Shaft for a 3,000 rpm motor, 4.8 Nm rated and 9.6 Nm peak, with a pinion at one end and a brake at the other. From the pinion end it carries:
- pinion, bore 10, z 3 to 21, key 3 × 3 × 14
- lip seal for an 18 mm track, z 42.5 to 49.5
- bearing, bore 20, z 55 to 69, which locates the shaft
- rotor, bore 24, z 85 to 205
- magnet ring, bore 22, z 217 to 223
- bearing, bore 17, z 230.6 to 242.6
- brake hub, bore 15, z 249 to 261, key 5 × 5 × 10

Pinion and hub must not creep off. The pinion is helical: it pushes sideways with up to 930 N, and along the shaft, either way, with up to 234 N at 11 mm radius. The rotor runs with a 0.3 mm air gap. 400 a year.

Every part has to slide on without scraping another part's seat, so the shaft is thickest near its front bearing: a 27 mm collar between bearing and rotor. From there the diameters fall toward both ends, 20, 18 and 10 mm to the pinion, and 24, 22, 17 and 15 mm to the brake.

The 10 mm end is the weak place. The 930 N are 873 N along the pitch circle and 329 N away from the mating gear. At the shoulder, 873 N × 9 mm bends the shaft one way; square to that, 329 N × 9 mm and the thrust's 234 N × 11 mm add up when the thrust pulls outward. Together they bend it with 98 MPa, and 9.6 Nm twists it with 49 MPa. That suits 42CrMo4, turned from bar and ground on its seats between centre holes.

Left sharp, the corner at this shoulder would start a crack, and no grinding wheel could reach into it. So this corner and those behind both bearings and the rotor have a 0.4 mm radius, which the 0.5 mm chamfers in the mating bores clear. The step from the seal's track up to the front bearing's seat has it too: nothing bears on it, but the pinion still bends the shaft there with 66 MPa. The corner behind the brake hub has 0.2 mm, as the hub's bore has only a 0.3 mm chamfer. The magnet ring's corner stays sharp, as the ring's bore has no chamfer; the shaft bends there with only 5 MPa.

The air gap asks for stiffness. The overhung pinion bows the 24 mm middle by about 0.03 mm at peak, a tenth of the gap.

Three circlip grooves hold the pinion, the front bearing and the brake hub. The seal's track starts with a 20 degree lead, so the lip is not cut.

The part in build123d (millimetres):

```python
"""Motor shaft."""

import math
from build123d import *

EDGE = 0.5  # lead-in chamfer
SEAT_FIT, PRESS_FIT, SLIP_FIT = 0.01, 0.03, 0.03  # on the shaft: m5 bearing seat, press fit, sliding fit
PINION_FIT = 0.02
SEAL_LEAD = 1.25
SEAL_LEAD_ANGLE = 20
CENTRE_D = 4  # 60 degree centre holes
CORNER_R, HUB_CORNER_R = 0.4, 0.2  # inside corners; the mating bores' chamfers clear them, 0.5 and in the brake hub 0.3
FAST_W = 16
PINION_OVERHANG = 1
B6203 = (17, 40, 12)
B6204 = (20, 47, 14)
MOTOR_SEAL = (18, 35, 7)
BRAKE_KEY = (5, 5, 10, 3, 2.3)
PINION_KEY = (3, 3, 14, 1.8, 1.4)
CLIP_10 = (9.6, 1, 1.1)
CLIP_15 = (14.3, 1, 1.1)
CLIP_20 = (19, 1.2, 1.3)
BOX_T = 76
COVER_T = 14
S_COVER_FACE = BOX_T + COVER_T
S_FAST = 46
SHIELD_T = 16
BODY_L = 169
REGISTER_L = 3
FRONT_BEARING_Z = 7
BRAKE_PILOT_DEPTH = 1.5
REAR_SEAT_END = 12
WAVE_GAP = 2.4
S_BODY = S_COVER_FACE + SHIELD_T
S_REAR = S_BODY + BODY_L
S_REAR_FACE = S_REAR + SHIELD_T
S_STACK = 127
ROTOR_BORE = 24
ROTOR_COLLAR_D = 27
TARGET_BORE = 22
TARGET_T = 6
PINION_BORE, CLIP_END_L = 10, 3  # the pinion's fit holds 44 N m; a key and a circlip secure it
S_PINION = S_FAST - PINION_OVERHANG
PINION_W = FAST_W + 2 * PINION_OVERHANG
S_MOTOR_SHAFT = S_PINION - CLIP_END_L
S_FRONT_BEARING = S_COVER_FACE + FRONT_BEARING_Z
S_REAR_BEARING = S_REAR + REAR_SEAT_END - WAVE_GAP - B6203[2]
BOARD_T = 1.6
BOARD_SPACER_L = 3
SENSOR_GAP = 2.2
S_BOARD = S_REAR - REGISTER_L - BOARD_SPACER_L
S_TARGET = S_BOARD - BOARD_T - SENSOR_GAP - TARGET_T
SHEET_T = 1.5
BRAKE_HUB_BORE = 15
BRAKE_HUB_L = 12
S_SHEET = S_REAR_FACE - BRAKE_PILOT_DEPTH
DOWN = (Align.CENTER, Align.CENTER, Align.MAX)


def outline(corners, plane=Plane.XY):
    """A polygon; a third number rounds that corner."""
    with BuildSketch(plane) as sketch:
        with BuildLine():
            Polyline(*[corner[:2] for corner in corners], close=True)
        make_face()
        for x, y, radius in (corner for corner in corners if len(corner) > 2):
            fillet(sketch.vertices().sort_by_distance((x, y, 0))[0], radius)
    return sketch.sketch


def half_section(outside, inside=None):
    """The section to revolve, between two contours of (diameter, z) that both run toward +z."""
    inside = inside or [(0, outside[0][1]), (0, outside[-1][1])]
    return outline([(d / 2, *rest) for d, *rest in outside + inside[::-1]], Plane.XZ)


def steps(start, rows, origin=0, bore=False, edge=EDGE, track=None):
    """The contour of a shaft or bore through rows of (diameter, end), with its free edges chamfered; the diameter track has a seal's lead.
    A third number rounds the row's inside corner."""
    contour, way = [], 1 if bore else -1
    for k, (d, end, *radius) in enumerate(rows):
        for z, neighbour, inward in ((start, k - 1, 1), (end, k + 1, -1)):
            size = min(edge, way * (rows[neighbour][0] - d) / 4) if 0 <= neighbour < len(rows) else edge
            rise, run = (SEAL_LEAD, SEAL_LEAD / math.tan(math.radians(SEAL_LEAD_ANGLE))) if d == track else (size, size)
            corner = [(d + 2 * way * rise, z - origin), (d, z - origin + inward * run)] if size > 0.1 else [(d, z - origin, *radius)]
            contour += corner[::inward]
        start = end
    return contour


def annulus(outside, bore, z=0):
    with BuildSketch(Plane.XY.offset(z)) as sketch:
        Circle(outside / 2)
        Circle(bore / 2, mode=Mode.SUBTRACT)
    return sketch.sketch


def centre_holes(start=None, end=None):
    for z, turn in ((start, 180), (end, 0)):
        if z is not None:
            with Locations(Location((0, 0, z), (turn, 0, 0))):
                Cone(0, CENTRE_D / 2, CENTRE_D / 2 / math.tan(math.radians(30)), align=DOWN, mode=Mode.SUBTRACT)


def key_seat(key, shaft_d, z):
    """The floor of a shaft's keyway, facing +x."""
    with BuildSketch(Plane((shaft_d / 2 - key[3], 0, z), (0, 0, 1), (1, 0, 0))) as sketch:
        SlotOverall(key[2], key[0])
    return sketch.sketch


S_BRAKE_HUB = S_SHEET + SHEET_T
MOTOR_SHAFT = steps(S_MOTOR_SHAFT, [
    (PINION_BORE + PINION_FIT, S_PINION + PINION_W, CORNER_R), (MOTOR_SEAL[0], S_FRONT_BEARING - CLIP_END_L - EDGE, CORNER_R),
    (B6204[0] + SEAT_FIT, S_FRONT_BEARING + B6204[2], CORNER_R), (ROTOR_COLLAR_D, S_STACK), (ROTOR_BORE + PRESS_FIT, S_TARGET, CORNER_R),
    (TARGET_BORE - SLIP_FIT, S_REAR_BEARING), (B6203[0] + SEAT_FIT, S_BRAKE_HUB, CORNER_R),
    (BRAKE_HUB_BORE + SEAT_FIT, S_BRAKE_HUB + BRAKE_HUB_L + CLIP_END_L, HUB_CORNER_R)], origin=S_MOTOR_SHAFT, track=MOTOR_SEAL[0])
MOTOR_GROOVES = [(CLIP_10, PINION_BORE, CLIP_END_L - CLIP_10[2]), (CLIP_20, B6204[0], S_FRONT_BEARING - CLIP_20[2] - S_MOTOR_SHAFT),
                 (CLIP_15, BRAKE_HUB_BORE, S_BRAKE_HUB + BRAKE_HUB_L - S_MOTOR_SHAFT)]
PINION_KEY_Z, BRAKE_KEY_Z = CLIP_END_L + PINION_W / 2, S_BRAKE_HUB + BRAKE_HUB_L / 2 - S_MOTOR_SHAFT
MOTOR_KEYWAYS = [(PINION_KEY, PINION_BORE, PINION_KEY_Z), (BRAKE_KEY, BRAKE_HUB_BORE, BRAKE_KEY_Z)]

with BuildPart() as shaft:
    revolve(half_section(MOTOR_SHAFT), Axis.Z)
    for clip, d, z in MOTOR_GROOVES:
        extrude(annulus(d + 1, clip[0], z), clip[2], mode=Mode.SUBTRACT)
    for key, d, z in MOTOR_KEYWAYS:
        extrude(key_seat(key, d, z), key[1], mode=Mode.SUBTRACT)
    centre_holes(0, MOTOR_SHAFT[-1][1])

result = shaft.part
```
